A small motor spins a rangefinder's turret through a 2 mm round rubber belt. Needed: the wheel on the motor's shaft, 300 a year.

Distances are from the motor's face, in mm:
- The shaft is 2.0 across and ends at 11.7. A straight knurl, 2.1 across, covers it from 6.9 to 11.3.
- The belt runs at 9.3. At the turret its pitch diameter is 63.
- The motor turns at 1,800 rpm and the turret must turn at 360.
- Screw heads beside the shaft reach up to 3.6; stay above 4.
- A housing wall leaves a radius of 10 round the shaft.

The belt pulls the shaft with 1.9 N, and the motor's peak torque is 0.004 N m. The belt must run quietly and is changed by hand.

The speeds ask for 5:1, so the pitch diameter is 63 / 5 = 12.6 mm. I turn the pulley from acetal: groove and bore come from one clamping and run true to each other, which keeps the belt quiet.

The groove has a round bottom that fits the 2 mm belt, 10.6 mm across at its deepest, and flanks that open by 15° each so that the belt enters without rubbing. With an outside of 13.4 mm the groove is 1.4 mm deep. It holds the belt, yet lets a finger lift it out.

The body is 5 mm long, from 6.7 to 11.7 mm, so it covers the whole knurl and ends flush with the shaft. The bore is reamed to 2.0 mm and pressed on. At peak torque the knurl passes 0.004 N m at 1 mm radius, only 4 N. The upper face has three shallow holes of 1.6 mm.

CAD program (FreeCAD, mm):

```python
"""Pulley. Drawn about the belt's plane, 9.3 above the motor's face.

FRAME_Z (the motor's face), BELT_Z, PULLEY_Z and PULLEY_TOP are heights from a level 7.5 below that face.
"""

import math
import FreeCAD as App
import Part
from FreeCAD import Vector

FRAME_Z = 7.5
CAN_SHAFT = 2
CAN_SHAFT_L = 11.7
BELT_D = 2
BELT_Z = 16.8
PULLEY_PITCH = 12.6
PULLEY_D, PULLEY_Z, PULLEY_TOP, PULLEY_BORE, GROOVE_FLARE = 13.4, 14.2, FRAME_Z + CAN_SHAFT_L, CAN_SHAFT, 15  # pressed flush with the shaft's end
PULLEY_HOLES, PULLEY_HOLE_D, PULLEY_HOLE_R, PULLEY_HOLE_DEPTH = 3, 1.6, 3.1, 2


def tan(degrees):
    return math.tan(math.radians(degrees))


def polar(r, degrees):
    return r * math.cos(math.radians(degrees)), r * math.sin(math.radians(degrees))


def rod(d, z0, z1, at=(0, 0)):
    """A round feature along z, d across, from z0 up to z1."""
    return Part.makeCylinder(d / 2, z1 - z0, Vector(*at, z0))


top, pitch, out = PULLEY_TOP - BELT_Z, PULLEY_PITCH / 2, PULLEY_D / 2 + 1
x, z = polar(BELT_D / 2, 90 + GROOVE_FLARE)
mouth = z + (out - pitch - x) * tan(GROOVE_FLARE)

pulley = rod(PULLEY_D, PULLEY_Z - BELT_Z, top)
pulley = pulley.makeChamfer(0.3, [e for e in pulley.Edges if abs(e.CenterOfMass.z - top) < 1e-6])

upper, lower = Vector(pitch + x, 0, z), Vector(pitch + x, 0, -z)
flanks = Part.makePolygon([upper, Vector(out, 0, mouth), Vector(out, 0, -mouth), lower])
seat = Part.Arc(lower, Vector(pitch - BELT_D / 2, 0, 0), upper).toShape()
groove = Part.Face(Part.Wire(flanks.Edges + [seat])).revolve(Vector(0, 0, 0), Vector(0, 0, 1), 360)
pulley = pulley.cut(groove)

pulley = pulley.cut(rod(PULLEY_BORE, PULLEY_Z - BELT_Z, top))
for i in range(PULLEY_HOLES):
    at = polar(PULLEY_HOLE_R, -90 + i * 360 / PULLEY_HOLES)
    pulley = pulley.cut(rod(PULLEY_HOLE_D, top - PULLEY_HOLE_DEPTH, top, at))

result = pulley.removeSplitter()
Part.show(result)
```
